A carriage runs on four endless rows of 3 mm balls. At each end of its block, one cap turns the balls round; 1,200 caps a year. Heights are from the module's underside, widths from its middle.
- Rows: loaded at ±19.7 mm, returning at ±13.7 mm, both 11.5 and 18 mm high.
- Inner guides: half-round, 1.9 mm radius, 10.6 mm long, with a 1.6 mm peg at ±16.7 mm, 14.75 mm high.
- Two 3.97 mm steel sleeves at ±10.2 mm, 14.75 mm high, locate the cap and take its screws' force.
- Drive screw: 12 mm, 23 mm high, turning freely.
- Rail: walls at ±20 mm, relieved to ±22.3 mm between the rows; top 22 mm high; floor 6.5 mm high, with sunk screw heads that reach 7.3 mm.
- A retaining strip, 2.4 x 0.6 mm, passes midway between the rows, its inner face at 21.3 mm, and hooks over the outer face.
- An M4 nipple at 13.7 mm, 26.3 mm high, must grease all rows and the nut.
- The tool face is 33 mm high; length costs stroke, so at most 11 mm.

Curved ball ways, grease channels and a bore in one small piece call for a moulding, and 1,200 a year repay the tool. Acetal is slippery and tough enough for balls to run against. The mould parts on the block's face, so all ways lie open there.

The turns are 3.3 mm wide. Between the rows, a scoop reaches 22.15 mm from the middle, into the rail's relief. The turn's outer wall can thus begin tangent to the loaded row. A turn is 4.65 mm deep, and a length of 9.2 mm leaves 4.55 behind it. Pockets from the outer side thin the thick places.

Sleeve holes are moulded with a taper, up to 3.5 mm, and reamed to 3.91, a 0.06 press fit. The nipple's thread is tapped.

Grease grooves, 1.2 mm wide and 1 deep, are closed by the block. They pass round under the bore and fork to left rows, right rows and nut. The bore tapers with 1° of draft from 13 to 12.7 mm, clear of the screw.

CAD program (CadQuery, mm):

```python
"""End cap."""

import math
import cadquery as cq

AXIS_Z = 23  # drive screw
SIDES = (-1, 1)
LEAD_IN = 0.5
ROW_Y, ROW_Z = 19.7, (11.5, 18)
ROW_MID = sum(ROW_Z) / 2
RELIEF_Y = 22.3  # the rail's wall is relieved between the rows
TURN_R = 3
RETURN_D = 3.3
TURN_Y, RETURN_Y = ROW_Y - TURN_R, ROW_Y - 2 * TURN_R
SCREW_D = 12
BLOCK_W = 38.8
BLOCK_Z0 = 8
NECK_W = 36.6
CAP_L, CAP_TOP, CAP_SHOULDER, CAP_C, CAP_BORE, DRAFT = 9.2, 31.5, 21, 0.7, 13, 1
CAP_HOLES = [(s * 10.2, ROW_MID) for s in SIDES]
SLEEVE_GRIP_D = 3.91
SCOOP_GAP = 0.15  # the scoop fills the rail's relief, so that the turn's outer wall begins at the block, tangent to the ball row
GUIDE_R = 1.9
GUIDE_L = 10.6
GUIDE_PLAY = 0.05
GATE_ROOM_R, GATE_ROOM = 1.3, 0.5  # at both ends of its seat, for what is left of its gate
PEG_HOLE_D = 1.5
PEG_TOP = 4
GREASE_W, GREASE_DEPTH, GREASE_RING_R, GREASE_FORK, GREASE_COLLAR_D = 1.2, 1, 8.9, (7.4, 11), 5.4
NIPPLE_M = 4
NIPPLE_Z = 26.3
PAIRED_POCKETS = [(9.2, 10.3, 3, 2.2, 6.8), (9.2, 19.3, 3, 2.2, 6.8), (16.1, ROW_MID, 4.6, 2.2, 3.8), (15.2, 10.2, 5.6, 2.2, 3), (15, 19.2, 5.4, 2.2, 3)]
CAP_POCKETS = [(0, 12.2, 13, 5, 7), (-12.2, 25.8, 8.8, 8, 6.8), (7.9, 28.6, 4.2, 2.6, 6.8), (9.1, 23.9, 2.4, 4.4, 6.8), (14, 22.1, 5, 2.2, 6.3),
               *[(s * y, *rest) for s in SIDES for y, *rest in PAIRED_POCKETS]]
STRIP_T = 0.6
STRIP_NECK_W = 2.4
STRIP_Y = 21.3
STRIP_R = 0.6
STRIP_HOOK_Y = 16.2
STRIP_PLAY = 0.1


def both_sides(half):
    """An outline from its half at +y, given from the bottom up."""
    return half + [(-y, z) for y, z in reversed(half)]


def cap_outline():
    """The cap seen along the rail. Each side has a scoop between its two ball rows, with a groove for the ball retainer."""
    low, neck, scoop, groove = BLOCK_W / 2, NECK_W / 2, RELIEF_Y - SCOOP_GAP, STRIP_NECK_W / 2 + STRIP_PLAY
    bottom, top = ROW_Z[0] + SCOOP_GAP, ROW_Z[1] - SCOOP_GAP
    return both_sides([(low - CAP_C, BLOCK_Z0), (low, BLOCK_Z0 + CAP_C), (low, bottom), (scoop, bottom), (scoop, ROW_MID - groove), (STRIP_Y, ROW_MID - groove),
                       (STRIP_Y, ROW_MID + groove), (scoop, ROW_MID + groove), (scoop, top), (low, top),
                       (low, CAP_SHOULDER), (neck, CAP_SHOULDER + low - neck), (neck, CAP_TOP - CAP_C), (neck - CAP_C, CAP_TOP)])


def cap_blank():
    """The end cap's outer shape; it lies on the block with z = 0, and y is up."""
    return cq.Workplane("XY").polyline(cap_outline()).close().extrude(CAP_L, taper=DRAFT)


def grease_ways():
    """From the nipple round under the bore, where the way forks into three of like length: left rows, right rows, and the nut."""
    axis = cq.Vector(0, AXIS_Z)
    feed = cq.Vector(RETURN_Y, NIPPLE_Z) - axis
    u = feed.normalized()
    start = u * GREASE_RING_R
    end, fork = cq.Vector(-start.x, start.y), (0, GREASE_FORK[1])
    runs = [(axis + feed, axis + start), (axis + end, axis + end * (SCREW_D / 2 / GREASE_RING_R)), ((0, AXIS_Z - GREASE_RING_R), fork)]
    for s, sleeve in zip(SIDES, CAP_HOLES):
        knee = (s * GREASE_FORK[0], GREASE_FORK[1])
        runs += [(fork, knee), (knee, sleeve)]

    outer, inner = GREASE_RING_R + GREASE_W / 2, GREASE_RING_R - GREASE_W / 2
    tip = start + cq.Vector(-u.y, u.x) * (GREASE_W / 2)
    ways = (
        cq.Workplane("XY", origin=(0, AXIS_Z, 0))
        .moveTo(u.x * outer, u.y * outer)
        .threePointArc((0, -outer), (-u.x * outer, u.y * outer))
        .threePointArc((-tip.x, tip.y), (-u.x * inner, u.y * inner))
        .threePointArc((0, -inner), (u.x * inner, u.y * inner))
        .threePointArc((tip.x, tip.y), (u.x * outer, u.y * outer))
        .close()
        .extrude(GREASE_DEPTH)
    )
    for a, b in runs:
        a, b = cq.Vector(a), cq.Vector(b)
        mid, run = (a + b) * 0.5, b - a
        ways = ways.union(
            cq.Workplane("XY")
            .moveTo(mid.x, mid.y)
            .slot2D(run.Length + GREASE_W, GREASE_W, math.degrees(math.atan2(run.y, run.x)))
            .extrude(GREASE_DEPTH)
        )
    # round each sleeve, and from midway between the rows to both
    ways = ways.union(cq.Workplane("XY").pushPoints(CAP_HOLES).circle(GREASE_COLLAR_D / 2).extrude(GREASE_DEPTH))
    return ways.union(
        cq.Workplane("XY")
        .pushPoints([(s * (RETURN_Y - GREASE_W + TURN_Y) / 2, ROW_MID) for s in SIDES])
        .rect(TURN_R + GREASE_W, ROW_Z[1] - ROW_Z[0])
        .extrude(GREASE_DEPTH)
    )


def cap_front_hollows():
    """What is sunk into the cap from the block's side: ball turns, seats of the return guides, grease ways."""
    hollows = grease_ways()
    r = RETURN_D / 2
    for s in SIDES:
        for z in ROW_Z:
            turn = (
                cq.Workplane("XY", origin=(s * TURN_Y, z, 0))
                .moveTo(0, -r)
                .lineTo(TURN_R, -r)
                .threePointArc((TURN_R + r, 0), (TURN_R, r))
                .lineTo(0, r)
                .close()
                .revolve(360, (0, 0, 0), (0, 1, 0))
            )
            hollows = hollows.union(turn)
        upright = cq.Workplane("XZ", origin=(s * TURN_Y, ROW_MID, 0))
        hollows = (
            hollows
            .union(upright.circle(GUIDE_R + GUIDE_PLAY).extrude(GUIDE_L / 2 + GUIDE_PLAY, both=True))
            .union(upright.circle(GATE_ROOM_R).extrude(GUIDE_L / 2 + GUIDE_PLAY + GATE_ROOM, both=True))
            .union(cq.Workplane("XY").moveTo(s * TURN_Y, ROW_MID).circle(PEG_HOLE_D / 2).extrude(PEG_TOP + LEAD_IN))
        )
    return hollows


def cap_back_hollows():
    """What is sunk into the cap from its outer side: bore, pockets, and the beds of the ball retainers."""
    hollows = cq.Workplane("XY", origin=(0, AXIS_Z, CAP_L)).circle(CAP_BORE / 2).extrude(-CAP_L, taper=DRAFT)
    for y, z, w, h, depth in CAP_POCKETS:
        hollows = hollows.union(
            cq.Workplane("XY", origin=(y, z, CAP_L))
            .placeSketch(cq.Sketch().rect(w, h).vertices().fillet(1))
            .extrude(-depth, taper=DRAFT)
        )
    bed = CAP_L - STRIP_T
    for s in SIDES:
        hollows = hollows.union(
            cq.Workplane("XZ", origin=(0, ROW_MID, 0))
            .polyline([(s * y, x) for y, x in [(STRIP_HOOK_Y, CAP_L), (STRIP_HOOK_Y, bed), (STRIP_Y - STRIP_R, bed), (STRIP_Y, bed - STRIP_R), (STRIP_Y, CAP_L)]])
            .close()
            .extrude(STRIP_NECK_W / 2 + STRIP_PLAY, both=True)
        )
    return hollows


result = (
    cap_blank()
    .cut(cap_front_hollows())
    .cut(cap_back_hollows())
    .cut(cq.Workplane("XY").moveTo(RETURN_Y, NIPPLE_Z).circle(NIPPLE_M / 2).extrude(CAP_L))
    .cut(cq.Workplane("XY").pushPoints(CAP_HOLES).circle(SLEEVE_GRIP_D / 2).extrude(CAP_L))
)
```
